Pressing one button arms a drone's motors, so nobody may press it by brushing past or when lifting the aircraft. The button must lie well back from the outer wall, yet a finger must reach it easily.

- The wall is a 2 mm plate with a window of 37 x 27 mm, corner radii 1.5 mm.
- The holder goes on the wall's inner side. There is 55 mm of free depth behind the wall, for holder and switch together.
- The switch is a bought 12 mm panel button. Its collar is 14 mm across; its nut is 14 mm across flats and 3 mm thick. It reaches 23 mm behind its seat.
- Rain and dust must not pass from the window into the box.
- The load is a finger's push, say 30 N.
- Quantity: 100 a year.

The button needs a closed recess that a finger can enter. A box open to the front does it, printed in PA12 powder: a deep thin-walled shape at 100 a year does not repay a mould.

The inside is 37 x 27 mm, the same as the window, so no step catches the finger. It is 25 mm deep. With the wall, the button's seat lies 27 mm behind the outer face, out of reach of a flat hand or a strap. The switch ends 25 + 23 = 48 mm behind the wall, within the 55 mm.

Walls and floor are 2 mm. A flange of 51 x 41 mm gives a glued border 7 mm wide round the window, which seals it without screws. A push presses the flange away from the wall: 30 N on about 1,090 mm² is under 0.1 MPa in the glue.

The switch passes a 12.3 mm hole in the floor. That leaves a gap of 0.15 mm round its thread, and the 14 mm collar overlaps the floor by only 0.85 mm: set dry, it would let rain and dust into the box. So the collar is bedded in a bead of silicone sealant before the nut is tightened. Water could also pass through the switch itself, so the button to buy is one sealed from the front to IP65 or better.

The model, in CadQuery:

```python
"""Button pocket."""

import cadquery as cq

PANEL_T = 2
WINDOW_SIZE = (37, 27)
POCKET_DEPTH = 25


def make_button_pocket():
    width, height = WINDOW_SIZE
    flange = (
        cq.Workplane("XY")
        .rect(width + 14, height + 14)
        .extrude(-PANEL_T)
        .edges("|Z")
        .fillet(4)
    )
    body = (
        cq.Workplane("XY")
        .rect(width + 2 * PANEL_T, height + 2 * PANEL_T)
        .extrude(-POCKET_DEPTH - PANEL_T)
        .edges("|Z")
        .fillet(3)
    )
    cavity = (
        cq.Workplane("XY")
        .rect(width, height)
        .extrude(-POCKET_DEPTH)
        .edges("|Z")
        .fillet(1.5)
    )
    pocket = flange.union(body).cut(cavity)
    # 12 mm push button, its collar bedded in silicone sealant
    return pocket.faces("<Z").workplane(origin=(0, 0, 0)).hole(2 * 6.15)


result = make_button_pocket()
```
